Please design the air intake for an 85 kW aircraft engine. It sits in the mouth of the cooling scoop and must take about 0.08 m³/s from the airstream.

Distances run from the firewall's rear face; heights are from the runway.
- The scoop's lower lip ends at height 1,916, and its mouth is 32 mm ahead of the firewall.
- A sheet baffle has its front face 20 mm behind the firewall. It offers a 51 mm hole at height 1,946 and two M4 clearance holes at height 2,016, 20 mm either side of centre.
- Two radiator cores stand behind the baffle, 68 mm apart, and end 102 mm behind the firewall.
- A 50 mm bore air hose pushes on behind them.

The cores need the rest of the scoop's air. Outdoor use, near a warm engine. We build twelve a year.

The passage has to turn from a wide slot into a round pipe within about 50 mm. Moulding it would need a tool for twelve parts a year, so it is sintered in PA12, which makes the shape in one piece.

The mouth is a flat slot, 240 × 34 mm outside, lying 2 mm above the scoop's lip. That leaves the height above it to the radiator. With 2 mm walls above and below, its opening is about 232 × 30 mm, so air enters at some 12 m/s.

The pipe is 50 mm outside and 46 inside, where the air reaches about 48 m/s. It passes between the cores with 9 mm each side and ends 125 mm behind the firewall, which leaves 23 mm for the hose.

A 3 mm flange, 72 × 112 mm, lies against the baffle. Its two screws sit above the funnel, where a driver can reach them.

The model, in build123d:

```python
"""Induction duct. A flat funnel on the scoop's sill, which leads to the engine's air hose. z points forward from the firewall."""

from build123d import *

LIP_DEEP = 32
DUCT_W, DUCT_H, DUCT_FLOOR, DUCT_FLANGE = 240, 34, 1918, (72, 112, 3)  # the engine's air intake, between the cores
DUCT_D, DUCT_Z, DUCT_WALL, DUCT_END, DUCT_SCREWS = 50, 1946, 2, 125, ((-20, 2016), (20, 2016))
COWL_FRAME_T = 20
CUT = Mode.SUBTRACT


def rod(d, a, b, mode=Mode.ADD):
    way = Vector(b) - Vector(a)
    add(Solid.make_cylinder(d / 2, way.length, Plane(origin=a, z_dir=way)), mode=mode)


def discs(d, centres, mode=Mode.ADD):
    with Locations(*centres):
        Circle(d / 2, mode=mode)


def holes(d, centres):
    discs(d, centres, CUT)


def pane(x0, x1, y0, y1, radius=0, mode=Mode.ADD):
    with Locations(((x0 + x1) / 2, (y0 + y1) / 2)):
        if radius:
            RectangleRounded(abs(x1 - x0), y1 - y0, radius, mode=mode)
        else:
            Rectangle(abs(x1 - x0), y1 - y0, mode=mode)


wide, high, thick = DUCT_FLANGE
throat, mouth = thick - COWL_FRAME_T, LIP_DEEP - thick

def passage(inset, mode):
    with BuildSketch(Plane.XY.offset(mouth)) as slot:
        pane(2 * inset - DUCT_W / 2, DUCT_W / 2 - 2 * inset, DUCT_FLOOR + inset, DUCT_FLOOR + DUCT_H - inset, 12 - inset)
    with BuildSketch(Plane.XY.offset(throat)) as neck:
        pane(2 * inset - DUCT_D / 2 - 5, DUCT_D / 2 + 5 - 2 * inset, DUCT_Z - DUCT_D / 2 - 2 + inset, DUCT_Z + DUCT_D / 2 + 2 - inset, 20 - inset)
    loft([slot.sketch.face(), neck.sketch.face()], ruled=True, mode=mode)
    extrude(slot.sketch, thick, mode=mode)
    rod(DUCT_D - 2 * inset, (0, DUCT_Z, throat), (0, DUCT_Z, -DUCT_END), mode)
with BuildPart() as duct:
    with BuildSketch(Plane.XY.offset(-COWL_FRAME_T)):
        pane(-wide / 2, wide / 2, DUCT_FLOOR, DUCT_FLOOR + high, 8)
        holes(4.5, DUCT_SCREWS)
    extrude(amount=thick)
    passage(0, Mode.ADD)
    passage(DUCT_WALL, CUT)

result = duct.part
```
